Design the pin that connects an electric jack to its fork on a tilting hospital table. The fork has two arms, each 12 mm thick, 40 mm apart and 64 mm over their outer faces, with 20 mm reamed holes in line. Between them sits the jack's spherical bearing, 20 mm in bore and 39.8 mm wide.

The jack can push or pull with 16 kN. The bearing takes up the swivelling, so the pin turns little, if at all. It must go in from one side by hand, stay in place without adjustment, and come out again when a jack is replaced. Once fitted, it has 25 mm of free space beyond each arm. The place is dry and enclosed. Each table has four, so 600 are needed a year.

Bending governs. If the whole 16 kN acts at the bearing's middle, each arm takes 8 kN at 26 mm, or 208 N·m. On a 19.94 mm pin that is 267 MPa, and the shear is only 26 MPa. Quenched and tempered 42CrMo4 carries this with more than twice the strength needed.

The shank is 0.06 mm under 20 mm, so it slides in by hand. A head 25 mm across and 4 mm thick stops it at one arm. At the other end a groove 19 mm in diameter takes a standard circlip for a 20 mm shaft. The grip is 64.3 mm, which leaves 0.3 mm of play over the fork. Behind the groove 4 mm of full shank back up the clip, with a 1 mm chamfer to lead the pin in.

The pin is turned from bar and blackened.

The part in CadQuery (millimetres):

```python
"""Jack pin."""

import cadquery as cq

RUNNING = 0.06
JACK_PIN = 20
CLEVIS_BASE = (90, 64, 12)


def turned(profile):
    """A turned piece from its half section (radius, z)."""
    return cq.Workplane("XZ").polyline(profile).close().revolve(360, (0, 0, 0), (0, 1, 0))


def clip_pin_profile(d, head_d, grip, groove_d, groove_w):
    """A pin with a head under z = 0 and a clip's groove at the end of its grip."""
    r, end = (d - RUNNING) / 2, grip + groove_w + 4
    return [(0, -4), (head_d / 2 - 0.5, -4), (head_d / 2, -3.5), (head_d / 2, 0), (r, 0), (r, grip), (groove_d / 2, grip), (groove_d / 2, grip + groove_w),
            (r, grip + groove_w), (r, end - 1), (r - 1, end), (0, end)]


JACK_PIN_GRIP, JACK_CLIP = CLEVIS_BASE[1] + 0.3, (19, 1.2)  # DIN 471 for a 20 shaft

pin = turned(clip_pin_profile(JACK_PIN, JACK_PIN + 5, JACK_PIN_GRIP, JACK_CLIP[0], JACK_CLIP[1] + 0.1))

result = pin
```
